- Held out over a beaker on a stand, this part keeps measuring probes upright in the liquid.
- Arm: a horizontal round steel bar, 7 mm. The probes hang at right angles to it.
- Meter probe: 16 mm thick, 150 g. It is gripped by its body, and its 4 mm cable cannot be unplugged to thread it through.
- Thermometer, 7 mm, and sensor, 3 mm: guided only; they hang by their own head or collar.
- Steam from the vessel, splashes, wiping with 70% ethanol.
- 20,000 a year. The part goes on the arm once, at the factory, and stays there.

Steam, ethanol and a clip that must spring open point to polypropylene, injection moulded.

The clip is a ring of 15.5 mm bore and 23 mm outside, so a 16 mm probe opens it slightly and is gripped. A 4.2 mm gap in the ring lets the cable in from the side; the probe then slides in lengthwise.

The thermometer's 8 mm hole and the sensor's 3.6 mm hole lie 16.5 and 25 mm from the clip's centre, toward the arm. They are plain, since they only guide.

The body is 11 mm thick, which leaves 2 mm of plastic above and below the arm. Between clip and arm it is pocketed from both sides to a 2.5 mm web, to avoid a thick section. The arm presses 9 mm deep into a hole 0.08 mm under its size.

The mould parts at mid-thickness, and a slide cores the arm's hole. Each flank has a small notch, 2.2 mm wide at its mouth and 0.8 mm deep. It is too narrow for the meter probe's 4 mm cable and too shallow to hold a thinner one, and nothing else here needs it: leave both notches out before the mould is cut.

CAD program (CadQuery, mm):

```python
"""Probe holder. The clip's middle is the origin, the arm leaves toward +y, and the mould parts at z = 0."""

import cadquery as cq

DRAFT = 1
ARM_D = 7
ARM_IN, ARM_GRIP = 9, 0.08
HOLDER_T, HOLDER_L, HOLDER_NECK, HOLDER_WAIST, HOLDER_WEB = 11, 41, 13.5, 21, 2.5
CLIP_D, CLIP_BORE, CLIP_GAP, CABLE_NOTCH = 23, 15.5, 4.2, (10.8, 7, 2.4)
PROBE_HOLES = [(16.5, 8), (25, 3.6)]  # thermometer and sensor: from the clip's middle, diameter


def outline(half):
    """A symmetrical closed polygon from the corners of its right half."""
    return [*half, *[(-x, y) for x, y in reversed(half)], half[0]]


notch_x, notch_y, notch_d = CABLE_NOTCH
profile = (
    cq.Sketch()
    .polygon(outline([(HOLDER_WAIST / 2 + 0.6, 0), (HOLDER_NECK / 2, HOLDER_L)]))
    .vertices(">Y")
    .fillet(1)
    .reset()
    .circle(CLIP_D / 2)
    .circle(CLIP_BORE / 2, mode="s")
    .push([(0, -CLIP_D / 2)])
    .rect(CLIP_GAP, CLIP_D / 2, mode="s")
    .reset()
    .push([(-notch_x, notch_y), (notch_x, notch_y)])
    .circle(notch_d / 2, mode="s")
    .reset()
    .clean()
)
pocket = (
    cq.Sketch()
    .polygon(outline([(8.2, 0), (4.8, HOLDER_L - ARM_IN - 2.5)]))
    .circle(CLIP_BORE / 2 + 2.2, mode="s")
    .vertices()
    .fillet(1.5)
    .reset()
)

holder = (
    cq.Workplane("XY")
    .placeSketch(profile)
    .extrude(HOLDER_T / 2, taper=DRAFT)
    .copyWorkplane(cq.Workplane("XY", origin=(0, 0, HOLDER_T / 2)))
    .placeSketch(pocket)
    .cutBlind((HOLDER_WEB - HOLDER_T) / 2, taper=3)
    .mirror("XY", union=True)
)
for y, d in PROBE_HOLES:
    holder = holder.cut(
        cq.Workplane("XY").center(0, y).circle(d / 2).extrude(HOLDER_WEB / 2, both=True)
    )
holder = holder.cut(
    cq.Workplane("XZ", origin=(0, HOLDER_L, 0)).circle((ARM_D - ARM_GRIP) / 2).extrude(ARM_IN)
)

result = holder
```
